- This cover shuts the service opening at the outer corner of a robot arm's hollow elbow. People work beside it, and it gets knocked.
- The opening lies in one plane, where two round limbs at right angles (108 and 100 mm in diameter) are cut at 45°.
- Datum: that plane, with x = y = 0 straight below the crossing of the limbs' axes, which lies 11.3 mm above the plane, under the cover. The outline runs 88 mm toward the larger limb (−x) and 82 mm toward the smaller, and is about 108 mm wide.
- M3 threads, 9 mm deep, at x = −47 and x = +43, each at y = ±37 mm.
- A foam gasket, 1.2 mm thick, lies between; it seals when squeezed by a third.
- Workshop dust, IP50. The cover carries no load but knocks.
- 500 a year, all alike.

A rounded shell with deep screw wells suits moulding: one shot gives outline, wells and bosses, and the same mould serves every year. ABS takes knocks and is light.

The rim follows the cut limbs, and the shell draws in row by row to a crown 51.5 mm high. Every side leans inward, so the part leaves the mould. The wall is about 2.5 mm at rim and crown.

The screws sit in wells 6.2 mm wide at the bottom, opening outward, inside bosses of 10 mm. Their heads bear only 5 mm above the plane, so short screws do and the tall shell isn't squeezed. Left plain, each well's mouth would end on its outer side in a sharp lip of only 25 to 30°, which can cut a hand and chips when knocked. All four mouths are therefore rounded to 0.5 mm. That lowers the lip by 1.4 to 1.8 mm, and the screw heads still lie below it.

Foam alone would let the screws bend the rim. A stop of 6.6 mm diameter round each screw therefore stands 0.8 mm below the rim and meets the metal. It sets the foam's squeeze from 1.2 to 0.8 mm.

CAD program (build123d, mm):

```python
"""Elbow dome."""

import functools
import math
from collections import namedtuple
from dataclasses import dataclass
from build123d import *

SEAM = 0.5  # running gap between two links
WALL = 5
GASKET_GAP = 0.8
STOP_R = 3.3
CLEARANCE = {3: 3.4, 4: 4.5, 5: 5.5, 6: 6.6, 8: 9}
Holes = namedtuple("Holes", "kind d pcd angles depth")
Nut = namedtuple("Nut", "bore d pitch height slot_w slot_h land", defaults=(None,))


def around(count, first=0):
    return tuple(first + 360 * k / count for k in range(count))


def polar(radius, angle):
    return radius * math.cos(math.radians(angle)), radius * math.sin(math.radians(angle))


PLATE_T = 4
WAVE_HUB, NOSE_L = 11, 3
STACK_END = 61
WINDING_GAP = 0.5
PILOT_Z = 65
SEAT_END = 67
BRAKE_Z = 73
LOWER_PILLAR = 20
BOARD_T = 1.6
READER_Z = BRAKE_Z + LOWER_PILLAR
TUBE_SEAL_BACK = 3  # inside the shaft's nose, so that the lip runs on the tube's hard land, 4 or more from its bonded seat
RACE_Z = 8
CLAMP_T = 10
GROOVE_H = 1.15
PILLAR_ANGLES, RIB_ANGLES = around(3, 60), around(4, 45)
MOTOR_ANGLE, TUBE_ANGLE, ENCODER_ANGLE, BRAKE_ANGLE = 150, 208, 244, 274  # the ways that their leads take
BOARD_BORE = 16
BOARD_RIM = 3
PLUG_INSET = 7
DOWEL_IN = 4.5
KEY_PIN_D, KEY_PIN_L, KEY_PIN_ANGLE = 2, 10, MOTOR_ANGLE + 180  # a spring pin, half in the housing and half in the stator's notch, turns the leads to their slot
CHANNEL_H = 5.5
Plug = namedtuple("Plug", "r angle width depth height entry pegs x", defaults=(0, (), 0))
LYING = (17.6, 7.4)
HARNESS_W, MOTOR_W, ENCODER_SIZE, BRAKE_SIZE = 15.6, 12.6, (13.2, 4.2, 7.3), (5.9, 4.5, 8)


@dataclass(frozen=True)
class Rear:
    """Motor shaft, brake, encoder reader and drive board of an arm joint."""
    name: str
    setback: float
    wave_end: float
    plate_z: float
    stack: float
    brake_d: float
    brake_pcd: float
    pillar_pcd: float
    upper_pillar: float
    board_d: float
    harness_plug: Plug
    neck_angle: float
    motor_plug: Plug

    wave_z = property(lambda s: s.wave_end - WAVE_HUB)
    nose_z = property(lambda s: s.wave_z - NOSE_L)
    tube_seal_z = property(lambda s: s.nose_z + TUBE_SEAL_BACK)
    slot_x = property(lambda s: s.brake_d / 2 - CHANNEL_H + 1)
    stack_z = property(lambda s: STACK_END - s.stack)
    board_z = property(lambda s: READER_Z + BOARD_T + s.upper_pillar)
    brake_holes = property(lambda s: Holes("tap", 3, s.brake_pcd, around(3, 90), BRAKE_Z - PILOT_Z))
    pillar_holes = property(lambda s: Holes("tap", 3, s.pillar_pcd, PILLAR_ANGLES, BRAKE_Z - PILOT_Z))
    neck_plug = property(lambda s: s.harness_plug._replace(angle=s.neck_angle, x=(s.board_d - BOARD_BORE) / 2 - BOARD_RIM))
    encoder_plug = property(lambda s: Plug(s.board_d / 2 - PLUG_INSET, ENCODER_ANGLE, *ENCODER_SIZE))
    brake_plug = property(lambda s: Plug(s.board_d / 2 - PLUG_INSET, BRAKE_ANGLE, *BRAKE_SIZE))
    plugs = property(lambda s: (s.harness_plug, s.neck_plug, s.motor_plug, s.encoder_plug, s.brake_plug))


ARM = Rear("arm", setback=14, wave_end=22, plate_z=23, stack=23, brake_d=66, brake_pcd=58, pillar_pcd=74, upper_pillar=8, board_d=82,
           harness_plug=Plug(26, TUBE_ANGLE, HARNESS_W, *LYING, -1, (-2.35, 2.35)), neck_angle=220, motor_plug=Plug(23.5, MOTOR_ANGLE, MOTOR_W, *LYING, 1, (0,)))


@dataclass(frozen=True)
class Size:
    """One size of joint."""
    name: str
    d: float
    length: float
    wall: float
    cap_h: float
    cap_holes: Holes
    rear_bore: float
    ring_d: float  # the reducer's ring that is screwed to the housing
    ring_w: float
    ring_holes: Holes
    dish: float  # how far the front plate's flange, and the gears with it, lie behind its hub
    brim_ring: float  # the O-ring between grease room and motor
    mesh_d: float
    spline_holes: Holes  # between the reducer and the output flange
    stator_d: float
    rotor_d: float
    overhang: float  # how far stator and magnets reach past the rotor's seat
    coils: int
    coil_bore: float  # inside and outside of the end turns
    coil_d: float
    lead_r: float  # where the motor's leads leave the winding
    lead_layers: int  # leads to a phase
    plate_pcd: float
    flange_d: float
    flange_z: float
    dowel: Holes
    rear: Rear

    plate_z = property(lambda s: s.rear.plate_z + s.dish)
    gear_end = property(lambda s: s.plate_z + s.rear.setback)
    shoulder_z = property(lambda s: s.gear_end + PLATE_T)
    floor_z = property(lambda s: s.shoulder_z + s.ring_holes.depth + UNDER_THREAD)
    stack = property(lambda s: s.rear.stack + s.overhang)
    motor_end = property(lambda s: STACK_END + s.overhang)
    stack_end = property(lambda s: s.motor_end + s.rear.setback)
    coil_room = property(lambda s: (s.coil_bore - 2 * WINDING_GAP, s.coil_d + 2 * WINDING_GAP))
    seat_end = property(lambda s: SEAT_END + s.rear.setback)
    lip_d = property(lambda s: s.stator_d - 4)
    plate_d = property(lambda s: s.rear_bore - 1)
    socket_depth = property(lambda s: -s.flange_z - SEAM)
    cap_top = property(lambda s: s.length + s.cap_h)
    plate_holes = property(lambda s: Holes("blind tap", 3, s.plate_pcd, RIB_ANGLES, 8))
    key_pin = property(lambda s: Holes("blind", KEY_PIN_D, s.stator_d + 0.2, (KEY_PIN_ANGLE,), KEY_PIN_L))


@dataclass(frozen=True)
class CupSize(Size):
    """With a cup-type reducer: its circular spline is held, and the output bearing lies round the turning cup."""
    cup_l: float  # from the boss to the circular spline's front
    boss_d: float
    boss_t: float
    boss_bore: float
    wave_w: float
    room_d: float  # what the cup needs to flex in
    race_d: float  # bore, outside and width of the output bearing
    race_seat_d: float
    race_w: float
    land_d: float  # bore and outside of the output's lip seal
    seal_d: float
    plate_spigot: float  # carries the front plate's O-ring into the stator's bore, where the shoulder has no land for it inside the screws

    ring_z = property(lambda s: s.gear_end - s.ring_w)
    boss_z = property(lambda s: s.ring_z - s.cup_l)
    clamp_z = property(lambda s: s.boss_z + s.boss_t + CLAMP_T)
    race_end = property(lambda s: RACE_Z + s.race_w)
    brim_groove_z = property(lambda s: s.plate_z + PLATE_T + (1 if s.plate_spigot else -GROOVE_H))
    outer_nut = property(lambda s: Nut(s.land_d + 2 * SEAM, s.race_seat_d + 2, 1, RACE_Z, 6, 1.5))
    inner_nut = property(lambda s: Nut(s.race_d, s.land_d + 4, 1, 3.5, 6, 1.2, s.land_d))
    plate_dowel = property(lambda s: Holes("blind ream", 4, s.ring_d - 8, (s.ring_holes.angles[1] / 2,), DOWEL_IN))


MEDIUM = CupSize("medium", d=108, length=127, wall=WALL, cap_h=11, cap_holes=Holes("blind tap", 3, 97, RIB_ANGLES, 9), rear_bore=88,
                 ring_d=85, ring_w=10, ring_holes=Holes("blind tap", 4, 75, around(16), 10), dish=0, brim_ring=65, mesh_d=63, spline_holes=Holes("tap", 6, 30, around(8), CLAMP_T),
                 cup_l=24, boss_d=40, boss_t=3, boss_bore=20, wave_w=9, room_d=68,  # size 25
                 race_d=80, race_seat_d=96, race_w=8, land_d=84, seal_d=91, plate_spigot=4.5,
                 stator_d=68, rotor_d=45, overhang=0, coils=12, coil_bore=49, coil_d=63,
                 lead_r=30.5, lead_layers=1, plate_pcd=78, flange_d=90, flange_z=-13, dowel=Holes("blind ream", 4, 82, (22.5,), DOWEL_IN), rear=ARM)
UNDER_THREAD = 4.5
ELBOW_D = 100
ELBOW_CUT = 8
DOME_ROWS = ((0, 85, 52), (10, 75, 51), (20, 65, 48), (30, 54, 43), (39, 42, 35), (46, 29, 24), (50, 17, 14), (51.5, 8, 6.5))
DOME_ROOM_ROWS = ((-1, 82.5, 49.6), (10, 71.5, 48.5), (20, 61.5, 45.3), (30, 50.3, 40), (38, 39, 32.5), (44, 27, 22.5), (47.5, 16.5, 13.5), (49, 8, 6.5))
DOME_SCREWS = [(x, y) for x in (-47, 43) for y in (-37, 37)]
DOME_SEAT = 5
LOW = (Align.CENTER, Align.CENTER, Align.MIN)
HIGH = (Align.CENTER, Align.CENTER, Align.MAX)


def dome_outline(height, half_length, half_width):
    """The rim of the elbow's opening, where the slanted face cuts both limbs, drawn in to a row's size."""
    _, length, width = DOME_ROWS[0]
    limbs = ((1, ELBOW_D / 2, range(-72, 73, 24)), (-1, MEDIUM.d / 2, range(-100, 101, 20)))
    rim = [(side * math.sqrt(2) * (ELBOW_CUT + polar(r, a)[0]), side * polar(r, a)[1]) for side, r, angles in limbs for a in angles]
    steps = [0]
    for a, b in zip(rim, rim[1:] + rim[:1]):
        steps.append(steps[-1] + math.dist(a, b))
    return Face(Wire([Edge.make_spline([(x * half_length / length, y * half_width / width, height) for x, y in rim], periodic=True, parameters=steps)]))


DOME_WELL_D, DOME_BOSS_D = 6.2, 10  # the screws' wells
DOME_MOUTH_R = 0.5  # where a well breaks out through the slope, its outer lip would be sharp


@functools.cache
def dome_skin():
    """The dome's outside, less the screws' wells."""
    with BuildPart() as skin:
        loft([dome_outline(*row) for row in DOME_ROWS])
        split(bisect_by=Plane.XY.offset(GASKET_GAP))
        with Locations(*DOME_SCREWS):
            Cylinder(STOP_R, GASKET_GAP, align=LOW)
        with Locations(*[(x, y, DOME_SEAT) for x, y in DOME_SCREWS]):
            Cone(DOME_WELL_D / 2, DOME_WELL_D / 2 + 0.6, 35, align=LOW, mode=Mode.SUBTRACT)
            Cylinder(CLEARANCE[3] / 2, DOME_SEAT, align=HIGH, mode=Mode.SUBTRACT)
        wells = skin.faces().filter_by(GeomType.CONE)
        fillet([edge for well in wells for edge in well.edges().filter_by(GeomType.BSPLINE)], DOME_MOUTH_R)
    return skin.part


@functools.cache
def dome_room():
    """The dome's inside, less the bosses round the wells"""
    with BuildPart() as room:
        loft([dome_outline(*row) for row in DOME_ROOM_ROWS])
        with Locations(*[(x, y, -2) for x, y in DOME_SCREWS]):
            Cone(DOME_BOSS_D / 2, DOME_BOSS_D / 2 + 0.7, 40, align=LOW, mode=Mode.SUBTRACT)
    return room.part


with BuildPart() as part:
    add(dome_skin())
    add(dome_room(), mode=Mode.SUBTRACT)

result = part.part
```
